Design the heat sink of a graphics card cooler; 200,000 a year. It takes 90 W from a chip 20 mm square, and all else hangs on it.

Datum: chip centre on the card's face; x across the card, y along it, z away.
- Chip top: z 2.3. Clamp: up to 141 N through four M2 screws on a 58.4 mm square. Each has a 2.5 mm conical shoulder seating at z 0.5 and a 3.2 mm thread starting 1 mm deeper.
- Memory: tops at z 1.1, y ±29.2, under pads 44 × 10 × 1.5 mm squeezed by 0.2.
- Two heat pipes, 6.5 × 4 mm: flush with the chip at y ±4.3, turning at x −49.3, returning at y −80 and 55 with undersides at z 4.5.
- Shroud: rests at z 20.2; M2.5 × 6 screws along x at z 8, y ±87.55, entering at x 38 and −32.5.
- Card parts beyond y ±40: 4 mm high.
- Fan plug: 9.8 × 6.8 mm, centred at x −46, y −86.

Fans blow toward the card. Air leaves mainly at the long sides; some must reach the card.

Everything under the web can share one section along x, so this is a 6063-T6 extrusion, sawn and then milled. The fins are 0.7 mm thick at 2.6 mm pitch, finer than available dies hold at 180 mm width, so 70 are skived up from the back, 9.7 mm high. They run along x, toward the long sides.

The web is 2 mm, thickened to 4 mm round the chip. A 22 mm pedestal holds both pipes in 6.6 mm grooves. Left of x −32.5 the underside is milled flat for the pipe bends.

The memory lands are milled to z 2.4, which is 1.1 + 1.5 − 0.2. That leaves four 5 mm round seats standing to z 0.5, countersunk and tapped 5 mm deep. Pedestal and seats are skimmed in one set-up. A 5 mm boss along each end takes the shroud's screws. Five slots at each end, 3 mm wide and 28 mm long, pass air to the card.

The clamp takes chips of 2.1 to 2.6 mm, but a 2.6 mm chip lifts the lands to z 2.7, and the 1.5 mm pads then miss the memory by 0.1 mm; with a 2.5 mm chip they touch it but aren't squeezed. So the pads' designer is asked for a second pad, 44 × 10 × 1.8 mm, for cards with a chip over 2.3 mm. It is squeezed by 0.2 to 0.5 mm, at most 28% of its thickness; a 2.1 mm chip squeezes the 1.5 mm pads by 0.4 mm, or 27%. The lands stay at z 2.4 for both. The model still has only the 1.5 mm pads.

CAD program (CadQuery, mm):

```python
"""Heat sink. Heights count from the screws' heads, 4 mm behind the card's face, so each is 4 more than the brief's z."""

import cadquery as cq

CHIP_H, MEMORY_H, CARD_ROOM = 2.3, 1.1, 8.5  # chips of 2.1 to 2.6 are clamped; the card's parts have CARD_ROOM under the sink's web, and 4.5 under the pipes
MOUNT_PITCH = 58.4
MOUNT_THREAD = 2
THREAD_PITCH = 0.4
HEAD_H = 0.7
WAIST_L = 3.3
SHOULDER_D = 2.5
SHOULDER_L = 0.5
SEAT_Z, SEAT_D, SEAT_GAP, TAP_DEPTH, DRILL_DEPTH = HEAD_H + WAIST_L + SHOULDER_L, 5, 0.5, 5, 6.5
CARD_Z = SEAT_Z - SEAT_GAP  # the card's face; the screws' heads stand 2.4 behind its back
SINK_LEFT, SINK_RIGHT = -52.5, 38
FINS, FIN_PITCH, FIN_T = 70, 2.6, 0.7  # too thin for a die this wide, so they are skived up from the extrusion's back
SINK_X, SINK_L, SINK_END = (SINK_LEFT + SINK_RIGHT) / 2, SINK_RIGHT - SINK_LEFT, ((FINS - 1) * FIN_PITCH + FIN_T) / 2
SLOTS, SLOT_W, SLOT_PITCH, SLOT_ROOT = 5, 3, 14, 61.8
SLOT_XS = [SINK_X + (k - SLOTS // 2) * SLOT_PITCH for k in range(SLOTS)]
BAY_X, BAY_Y, BAY_L, NOTCH_R = 33, -49.4, 26, 3.5  # the bay in the right edge, under the near fan
FIN_TOP = 24.2
WEB_T = 2
BASE_T = 4
SINK_R = 0.5
CHIP_Z, WEB_Z, ROOT_Z = CARD_Z + CHIP_H, CARD_Z + CARD_ROOM, CARD_Z + CARD_ROOM + WEB_T
PEDESTAL_W, LAND_W, LIP_T, LIP_H, BOSS_W = 22, 10, 2, 3, 5  # the underside; a boss along each end takes the shroud's screws
BOSS_Y = SINK_END - BOSS_W / 2
RELIEF_X, CORNER_Y = -32.5, 80.6  # left of RELIEF_X the underside is flat for the pipes' bends, and the corners give way to plugs
NEAR_PIPE_Y = -80
WINDOW_L, WINDOW_W, WINDOW_XS = 7, 6, [x + SLOT_PITCH / 2 for x in SLOT_XS[2:4]]  # here the near pipe's copper shows between the fins
FAR_PIPE_Y = 55
PIPE_T = 4
PIPE_R = 2
GROOVE_W = 6.6
PIPE_Y = 4.3
PAD_T = 1.5  # for chips up to 2.3; thicker chips get pads of 1.8 on the same lands
PAD_SQUEEZE = 0.2
LAND_Z = CARD_Z + MEMORY_H + PAD_T - PAD_SQUEEZE
SHROUD_SCREW_D = 2.5
SHROUD_SCREW_PITCH = 0.45
SHROUD_SCREW_Z = 12
SHROUD_TAP, SHROUD_DRILL = 6, 8  # depths
TABS = [(x, j * BOSS_Y, way) for j in (1, -1) for x, way in ((SINK_RIGHT, 1), (RELIEF_X, -1))]  # the shroud's tabs, which the screws pass through: where each bears on the sink, and its outward way


def hanging(y, width, height, top=ROOT_Z):
    """A bar as long as the sink, hanging from the level top."""
    return (
        cq.Workplane("XY")
        .box(SINK_L, width, height, centered=(True, True, False))
        .translate((SINK_X, y, top - height))
    )


def groove(y, top):
    """A pipe's groove, open downward from the level top."""
    return hanging(y, GROOVE_W, PIPE_T + 1, top).edges("|X").edges(">Z").fillet(PIPE_R)


def rounded(points, length, width, radius, height):
    """Upright blocks with rounded corners, centred on the points."""
    return (
        cq.Workplane("XY")
        .pushPoints(points)
        .rect(length, width)
        .extrude(height)
        .edges("|Z")
        .fillet(radius)
    )


def make_extrusion():
    """The web; under it the chip's pedestal, two lands for the memory, the pipes' channels and two bosses."""
    body = (
        hanging(0, 2 * SINK_END, WEB_T)
        .union(hanging(0, MOUNT_PITCH, BASE_T))
        .union(hanging(0, PEDESTAL_W, ROOT_Z - CHIP_Z))
    )
    for y in (-MOUNT_PITCH / 2, MOUNT_PITCH / 2):
        body = body.union(hanging(y, LAND_W, ROOT_Z - SEAT_Z))
    for y in (NEAR_PIPE_Y, FAR_PIPE_Y):
        body = body.union(hanging(y, GROOVE_W + 2 * LIP_T, WEB_T + LIP_H))
    for y in (-BOSS_Y, BOSS_Y):
        body = body.union(hanging(y, BOSS_W, WEB_T + LIP_H))
    # all corners from the pedestal's face up to the web
    body = (
        body.edges("|X")
        .filter(lambda e: CHIP_Z - 0.1 < e.Center().z < ROOT_Z - 0.1)
        .fillet(SINK_R)
    )
    for y, top in (
        (NEAR_PIPE_Y, WEB_Z),
        (FAR_PIPE_Y, WEB_Z),
        (PIPE_Y, CHIP_Z + PIPE_T),
        (-PIPE_Y, CHIP_Z + PIPE_T),
    ):
        body = body.cut(groove(y, top))
    return body


def make_heat_sink():
    """Its four seats are M2 on the card's 58.4 mm square; pedestal and seats are skimmed in one set-up."""
    fins = (
        cq.Workplane("XY", origin=(SINK_X, 0, ROOT_Z))
        .rarray(1, FIN_PITCH, 1, FINS)
        .rect(SINK_L, FIN_T)
        .extrude(FIN_TOP - ROOT_Z)
    )
    relief = (
        cq.Workplane("XY")
        .box(SINK_L, 2 * SINK_END, WEB_Z, centered=(False, True, False))
        .translate((RELIEF_X - SINK_L, 0, 0))
    )
    # the lands are lowered around the four seats
    lands = (
        cq.Workplane("XY")
        .rarray(1, MOUNT_PITCH, 1, 2)
        .rect(2 * SINK_L, LAND_W + 1)
        .rarray(MOUNT_PITCH, MOUNT_PITCH, 2, 2)
        .circle(SEAT_D / 2)
        .extrude(LAND_Z)
    )
    slots = (
        cq.Workplane("XY")
        .pushPoints([(x, y) for x in SLOT_XS for y in (-SINK_END, SINK_END)])
        .slot2D(2 * (SINK_END - SLOT_ROOT), SLOT_W, 90)
        .extrude(FIN_TOP)
    )
    corners = rounded(
        [(SINK_LEFT, -SINK_END), (SINK_LEFT, SINK_END)],
        2 * (RELIEF_X - SINK_LEFT), 2 * (SINK_END - CORNER_Y), NOTCH_R, FIN_TOP,
    )
    bay = rounded([(SINK_RIGHT, BAY_Y)], 2 * (SINK_RIGHT - BAY_X), BAY_L, NOTCH_R, FIN_TOP)
    windows = rounded([(x, NEAR_PIPE_Y) for x in WINDOW_XS], WINDOW_L, WINDOW_W, SLOT_W / 2, ROOT_Z)

    part = (
        make_extrusion()
        .union(fins)
        .cut(relief)
        .cut(lands)
        .cut(slots)
        .cut(corners)
        .cut(bay)
        .cut(windows)
    )

    seats = cq.Workplane(cq.Plane(origin=(0, 0, SEAT_Z), xDir=(1, 0, 0), normal=(0, 0, -1)))
    part = (
        part.copyWorkplane(seats)
        .rarray(MOUNT_PITCH, MOUNT_PITCH, 2, 2)
        .hole(MOUNT_THREAD - THREAD_PITCH, DRILL_DEPTH)
    )
    part = (
        part.copyWorkplane(seats)
        .rarray(MOUNT_PITCH, MOUNT_PITCH, 2, 2)
        .cskHole(MOUNT_THREAD, SHOULDER_D, 90, TAP_DEPTH)
    )

    for x, y, way in TABS:
        tab = cq.Plane(origin=(x, y, SHROUD_SCREW_Z), xDir=(0, 1, 0), normal=(way, 0, 0))
        drill = cq.Workplane(tab).circle((SHROUD_SCREW_D - SHROUD_SCREW_PITCH) / 2).extrude(-SHROUD_DRILL)
        tap = cq.Workplane(tab).circle(SHROUD_SCREW_D / 2).extrude(-SHROUD_TAP)
        part = part.cut(drill).cut(tap)
    return part


result = make_heat_sink()
```
